Double-ended air piston that drives a pinion and carries its own damper; 1,200 a year.
- Cylinder: bore 40, polished hard anodising, 6 bar on either end; 162.9 clear between the end caps
- Travel: 23.6 each way from the middle, plus 1 of trim
- The pinion's opening widens the bore for 16.8 each side of the middle; seals and guides must never run there
- Pinion: module 1.5, 20 teeth, 20°, face 15, axis 30 from the piston's
- Damper: M20 × 1.5, stroke 15, 66 long below its collar (24 across), with a 17 hexagon 7 high whose face is the fixed stop, level with the piston's end; a socket must reach the hexagon
- Loads: 754 N of air thrust; while braking, 1,500 N at the teeth and 2,250 N from the damper
- The two chambers must not leak into each other

Teeth under 1,500 N and a damper thread in one body call for steel: 42CrMo4, turned, with the rack cut in a milled flat and induction hardened. Fifteen gaps cover the travel.

At 112 long it leaves 1.9 mm to each cap, or 0.9 after trim. Guide rings 44 mm from the middle stay 0.6 mm clear of the widened bore at the worst end. The seals sit further out, at 50.5, squeezed a tenth.

As braking starts, the guide ring at the damper's end takes 226 N of tooth separation and 256 N of tilt: 482 / (40 × 4) = 3.0 MPa. Its wear needs an endurance test.

The damper's drilling is 75 deep, and a 22 mm hollow lightens the other end. A web of 4.8 mm between them keeps the chambers apart. Under the last tooth gap, 3.1 mm remains over the damper's thread.

CAD program (build123d, mm):

```python
"""Piston."""

import math
from build123d import *

M20_FINE = (20, 1.5, 18.5)
DRILL_ANGLE = 118
EDGE = 0.3
BORE_D = 40
BORE_Y = 30
MODULE, TEETH, PRESSURE_ANGLE, BACKLASH, RACK_GAPS = 1.5, 20, 20, 0.07, 15
PITCH_R = MODULE * TEETH / 2
TOOTH_PITCH = math.pi * MODULE
PISTON_L, PISTON_D, PISTON_CHAMFER = 112, 39.6, 1
RACK_Y, RACK_L, RACK_FILLET = BORE_Y - PITCH_R, 76, 1  # pitch line, and the flat
GUIDE_AT = 44
GUIDE_W = 4
GUIDE_ROOT_D = 36.95
GUIDE_PLAY = 0.1
SEAL_AT = 50.5
SEAL_GROOVE_W = 4
SEAL_ROOT_D = 34.6
HOLLOW_D, HOLLOW_DEPTH = 22, 20
KEY_ROOM_D, KEY_ROOM_DEPTH = 25, 7  # for a socket on the damper's hexagon, whose face is the fixed stop and lies flush
DAMPER_THREAD_DEPTH, DAMPER_DRILLED = 26, 75
DOWN = (Align.CENTER, Align.CENTER, Align.MAX)


def drill_point(d):
    return d / 2 / math.tan(math.radians(DRILL_ANGLE / 2))


def facing(at, out):
    """A place on a face that looks along out; holes go the other way."""
    return Plane(origin=at, z_dir=out).location


def bored(d, depth, lead=0):
    Cylinder(d / 2, depth, align=DOWN, mode=Mode.SUBTRACT)
    if lead:
        Cone(d / 2, d / 2 + lead, lead, align=DOWN, mode=Mode.SUBTRACT)


def drilled(d, depth, lead=0):
    bored(d, depth, lead)
    with Locations((0, 0, -depth)):
        Cone(0, d / 2, drill_point(d), align=DOWN, mode=Mode.SUBTRACT)


def groove(inner_d, outer_d, z, width):
    with Locations((0, 0, z)):
        add(make_ring(inner_d, outer_d, width), mode=Mode.SUBTRACT)


def make_ring(inner_d, outer_d, thickness):
    with BuildPart(mode=Mode.PRIVATE) as ring:
        with BuildSketch():
            Circle(outer_d / 2)
            Circle(inner_d / 2, mode=Mode.SUBTRACT)
        extrude(amount=thickness)
    return ring.part


r, end, slope = PISTON_D / 2, PISTON_L / 2, math.tan(math.radians(PRESSURE_ANGLE))
with BuildPart() as piston:
    Cylinder(r, PISTON_L)
    chamfer(piston.edges().filter_by(GeomType.CIRCLE), PISTON_CHAMFER)
    for side in (-1, 1):
        groove(SEAL_ROOT_D, BORE_D, side * SEAL_AT - SEAL_GROOVE_W / 2, SEAL_GROOVE_W)
        groove(GUIDE_ROOT_D, BORE_D, side * GUIDE_AT - (GUIDE_W + GUIDE_PLAY) / 2, GUIDE_W + GUIDE_PLAY)

    # The flat at the rack's tips, and the tooth gaps
    with BuildSketch(Plane.YZ):
        with Locations((RACK_Y + MODULE, 0)):
            RectangleRounded(r, RACK_L, RACK_FILLET, align=(Align.MIN, Align.CENTER))
    extrude(amount=r, both=True, mode=Mode.SUBTRACT)
    half = TOOTH_PITCH / 4 + BACKLASH / 2
    root, tip = -1.25 * MODULE, 1.25 * MODULE
    with BuildSketch(Plane.YZ):
        with Locations([(RACK_Y, (k - RACK_GAPS // 2) * TOOTH_PITCH) for k in range(RACK_GAPS)]):
            Polygon((root, -half - root * slope), (tip, -half - tip * slope), (tip, half + tip * slope), (root, half + root * slope), align=None)
    extrude(amount=r, both=True, mode=Mode.SUBTRACT)

    with Locations((0, 0, end)):
        bored(KEY_ROOM_D, KEY_ROOM_DEPTH, EDGE)
        with Locations((0, 0, -KEY_ROOM_DEPTH)):
            bored(M20_FINE[0], DAMPER_THREAD_DEPTH - KEY_ROOM_DEPTH)
            drilled(M20_FINE[2], DAMPER_DRILLED - KEY_ROOM_DEPTH)
    with Locations(facing((0, 0, -end), (0, 0, -1))):
        drilled(HOLLOW_D, HOLLOW_DEPTH, EDGE)

result = piston.part
```
